- Lets an air cylinder swing one jaw of a bag gripper through 60°.
- Datum: the axis of the jaw's 19.05 mm shaft; y points out of the gripper, z up, with the jaw shut.
- The cylinder lies level, 69.3 mm below the shaft at both ends of its 80 mm stroke. Shut, its rod is in.
- Its fork has a 12 mm gap and a 12 mm pin, which turns in a plain bush, 14 mm outside and 10 long.
- The jaw's 8 mm carrying plate touches the shaft on the outer side and slopes down and outward, 27° from vertical. At the lever's place it ends 56 mm down the slope.
- Force: up to 1,178 N pushing and 1,057 N pulling, at each bag.
- Dust, no greasing.
- One for each of the gripper's two jaws: 120 a year.

An 80 mm stroke that is level at both ends puts the pin 40 mm either side of the shaft. With 69.3 mm of depth that makes a lever of 80 mm, and the swing comes out at 60°. The eye is therefore at y = -40, z = -69.3 with the jaw shut.

The lever is laser cut from 9.5 mm S235, which leaves 1.2 mm on each side in the cylinder's fork and suits the 10 mm bush. The eye is 28 mm across and reamed to 14 for the bush.

Its root is cut to fit what it is welded to: a round hollow for the shaft, and a straight edge that follows the sloping plate from 6 to 50 mm down, short of the plate's end. The force then goes into both. At the narrowest neck, 22.5 mm wide, 1,178 N bends it with about 50 MPa, low enough for a load that reverses with every bag.

The model, in CadQuery:

```python
"""Jaw lever."""

import math
import cadquery as cq

T10 = 9.53
JAW_SHAFT = 19.05
FORK_LEAN = 27
LEVER_L = 80
JAW_OPEN = 60
LEVER_PIN = (-LEVER_L * math.sin(math.radians(JAW_OPEN / 2)), -LEVER_L * math.cos(math.radians(JAW_OPEN / 2)))
BUSH_D = 14


def on_fork(down, out=0):
    """A point (y, z) so far down the carrying plate's slope from the shaft, and so far out from the shaft's axis."""
    lean = math.radians(FORK_LEAN)
    return out * math.cos(lean) + down * math.sin(lean), out * math.sin(lean) - down * math.cos(lean)


r = JAW_SHAFT / 2
y, z = LEVER_PIN
boss = cq.Workplane("YZ").center(y, z).circle(28 / 2).extrude(T10 / 2, both=True)
shaft = cq.Workplane("YZ").circle(r).extrude(T10, both=True)
bush = cq.Workplane("YZ").center(y, z).circle(BUSH_D / 2).extrude(T10, both=True)

lever = (
    cq.Workplane("YZ")
    .polyline([on_fork(6, r), on_fork(50, r), (y + 30, z + 27), (y + 11, z - 8), (y - 12, z + 7), (-r, -3), (0, 0)])
    .close()
    .extrude(T10 / 2, both=True)
    .union(boss)
    .cut(shaft)
    .cut(bush)
)

result = lever
```
